The underside of each folding arm on our mini quadcopter is yours. It closes the arm, shelters the motor's rear and is what the craft lands on.

X = 0 is the pivot axis, Z = 0 the joint with the arm's upper half, and the table lies at Z −20. The upper half has a 7.2 mm wide beam, a 10 mm pod at X 20 and a boss with a 1.1 mm hole at X 9.8. The pivot post is 5.3 mm across; its shoulder carries the arm at Z −2.55. Below Z −2.8 the fork's ear fills 8 mm round the axis, except for a cup of 6.5 mm radius with its floor at Z −4.5. In the cup, two stop faces 1.7 mm off the arm's centreline, tops at Z −2.85, must end the 110° swing. Opposite the open arm a sprung detent finger rises from the cup's floor past the joint, its face 5.5 mm from the axis; only the arm's upper half may touch it.

The motor can, 7 mm across, ends at Z −10.6, or 0.6 mm lower. Two 0.8 mm leads leave its rear and rise toward the pivot. It sheds 1 W into air coming down round it. The whole 58 g craft may fall 1 m onto one of these. We need 400,000 a year.

Motor cup, lead duct, stop and foot can all be drawn straight from one mould, so this is a single ABS injection moulding.

The cup is 10 mm across with 1 mm walls and goes down to Z −14.2. Three ribs centre the can, with 0.02 mm clearance at its rear end; three more stand at Z −11.2, 0.6 mm behind a nominal can, to back the longest one. A duct 5.8 mm wide on the pivot side gives the leads room to turn and rise. Two 1.8 mm holes in the floor let the warm air out.

From there a tapered foot, 3.4 mm at its root and 2.2 mm at its tip, reaches the table. Whether it survives the fall is to be tested.

At the pivot end a lug 3.4 mm wide hangs down 1.7 mm, into the cup. It overlaps the stop faces by 1.35 mm in height and clears the floor by 0.3 mm. One 1.4 mm screw at X 9.8 closes the arm, its head sunk so that 1.3 mm of plastic lies beneath it.

The model, in CadQuery:

```python
"""Arm cover. The arm's underside with the motor's vented cup, the duct for its leads and the foot, from the seam down."""

import math
import cadquery as cq


def both_sides(points):
    return [*points, *((-x, y) for x, y in reversed(points))]


ARM_L = 20
WALL = 1
DRAFT, SLIGHT = 1, 0.6
CUP_R = 6.55
POST_D = 5.3
PIVOT_PLAY = 0.1
LUG_W = 3.4
LUG_H = 1.7
ARM_Z = 20
HUB_R = 6.2
WAIST_R = 5.15
BEAM_HOLLOW_X = 3.9
BEAM_W = 7.2
BEAM_DOWN = 2.5
POD_R, POD_UP, POD_DOWN, POD_END_R = 5, 10.4, 14.2, 2
DUCT_FROM, DUCT_W, DUCT_CORNER = 13, 5.8, 2.8
OUTLET_AT, OUTLET_R, OUTLET_D = (50, -50), 2.9, 1.8
FOOT_D, FOOT_TIP_D = 3.4, 2.2
ARM_SCREW_X, ARM_WEB = 9.8, 1.3
MOTOR_D = 7
MOTOR_L = 20
MOTOR_Z = ARM_Z + POD_UP - WALL  # the can's front face
MOTOR_SPARE = 0.6  # room behind the can for its length's scatter
SCREW_CLEAR = 1.6
SCREW_SINK = 3.1


def tan(degrees):
    return math.tan(math.radians(degrees))


def polar(radius, degrees):
    return radius * math.cos(math.radians(degrees)), radius * math.sin(math.radians(degrees))


def peg(d, z0, z1, draft=DRAFT, at=(0, 0)):
    """A drafted round boss or core pin, d across at z0, narrowing toward z1."""
    h = abs(z1 - z0)
    base, way = cq.Vector(*at, z0), cq.Vector(0, 0, 1 if z1 > z0 else -1)
    if draft:
        return cq.Solid.makeCone(d / 2, d / 2 - h * tan(draft), h, base, way)
    return cq.Solid.makeCylinder(d / 2, h, base, way)


def block(x0, x1, y0, y1, z0, z1, draft=DRAFT):
    """A drafted rib or pocket with these sides at z0, narrowing toward z1."""

    def rim(z, s):
        corners = [(x0 + s, y0 + s, z), (x1 - s, y0 + s, z), (x1 - s, y1 - s, z), (x0 + s, y1 - s, z)]
        return cq.Wire.makePolygon([cq.Vector(*c) for c in corners], close=True)

    return cq.Solid.makeLoft([rim(z0, 0), rim(z1, abs(z1 - z0) * tan(draft))], True)


def beam_body(inset, x0, x1):
    """The half of the arm's round-shouldered beam below its seam."""
    high, half = BEAM_DOWN - inset, BEAM_W / 2 - inset
    lean = tan(2 * DRAFT)
    return (
        cq.Workplane("YZ", origin=(x0, 0, 0))
        .polyline(both_sides([(half + inset * lean, inset), (half - high * lean, -high)]))
        .close()
        .extrude(x1 - x0)
        .edges("|X and <Z")
        .fillet(1.8 - inset)
    )


ARM_BORE = POST_D + 2 * PIVOT_PLAY


def arm_screw_sink():
    return peg(SCREW_SINK, -BEAM_DOWN - 1, -ARM_WEB, DRAFT, (ARM_SCREW_X, 0))


def duct_body(inset, top):
    """The duct in which the motor's leads turn and rise beside the pod, or the room so far inside it."""
    duct = block(DUCT_FROM + inset, ARM_L - 1.5, inset - DUCT_W / 2, DUCT_W / 2 - inset, top, 0.1 + inset - POD_DOWN)
    return cq.Workplane(obj=duct).faces("<Z").edges("<X").chamfer(DUCT_CORNER - 0.6 * inset)


def cup_body(inset):
    cup = peg(2 * (POD_R - inset), 0, inset - POD_DOWN, SLIGHT, (ARM_L, 0))
    return cq.Workplane(obj=cup).faces("<Z").edges().fillet(POD_END_R - inset)


def air_outlets():
    spots = [polar(OUTLET_R, turn) for turn in OUTLET_AT]
    return [peg(OUTLET_D, -POD_DOWN - 1, POD_END_R - POD_DOWN, DRAFT, (ARM_L + x, y)) for x, y in spots]


pod, seat = cq.Vector(ARM_L, 0, 0), MOTOR_Z - MOTOR_L - MOTOR_SPARE - ARM_Z
cover = (
    cup_body(0)
    .union(peg(2 * WAIST_R, 0, -BEAM_DOWN))
    .union(beam_body(0, HUB_R / 2, ARM_L))
    .union(duct_body(0, -0.1))
    .cut(cup_body(WALL))
    .cut(duct_body(WALL, 0))
    .cut(beam_body(WALL, BEAM_HOLLOW_X, ARM_SCREW_X - SCREW_SINK / 2 - WALL))
)
for outlet in air_outlets():
    cover = cover.cut(outlet)
cover = (
    cover.cut(peg(ARM_BORE, 0, -BEAM_DOWN, 0))
    .cut(peg(ARM_BORE + 0.4, -BEAM_DOWN, 0.3 - BEAM_DOWN, 45))  # lead-in
    .cut(arm_screw_sink())
    .cut(peg(SCREW_CLEAR, 0, -BEAM_DOWN, 0, (ARM_SCREW_X, 0)))
    .union(block(POST_D / 2 + 0.9, CUP_R - 0.5, -LUG_W / 2, LUG_W / 2, -BEAM_DOWN, -BEAM_DOWN - LUG_H, 0))  # stop lug
)
for turn in (0, 100, -100):  # ribs that back and centre the motor
    for rib in (
        block(MOTOR_D / 2 - 1, POD_R - 0.9, -0.55, 0.55, 0.8 - POD_DOWN, seat),
        block(MOTOR_D / 2 + 0.02, POD_R - 0.5, -0.5, 0.5, seat, -0.5, SLIGHT),
    ):
        cover = cover.union(rib.rotate(cq.Vector(0, 0, 0), cq.Vector(0, 0, 1), turn).translate(pod))

foot = (
    cq.Sketch()
    .polygon(
        [
            (0, WALL / 2 - POD_DOWN),
            (0, -ARM_Z),
            (FOOT_TIP_D / 2, -ARM_Z),
            (FOOT_D / 2, WALL / 2 - POD_DOWN),
            (0, WALL / 2 - POD_DOWN),
        ]
    )
    .vertices("<Y and (not <X)")
    .fillet(0.6)
)
cover = cover.union(cq.Workplane("XZ", origin=(ARM_L, 0, 0)).placeSketch(foot).revolve(360, (0, 0, 0), (0, 1, 0)))

result = cover
```
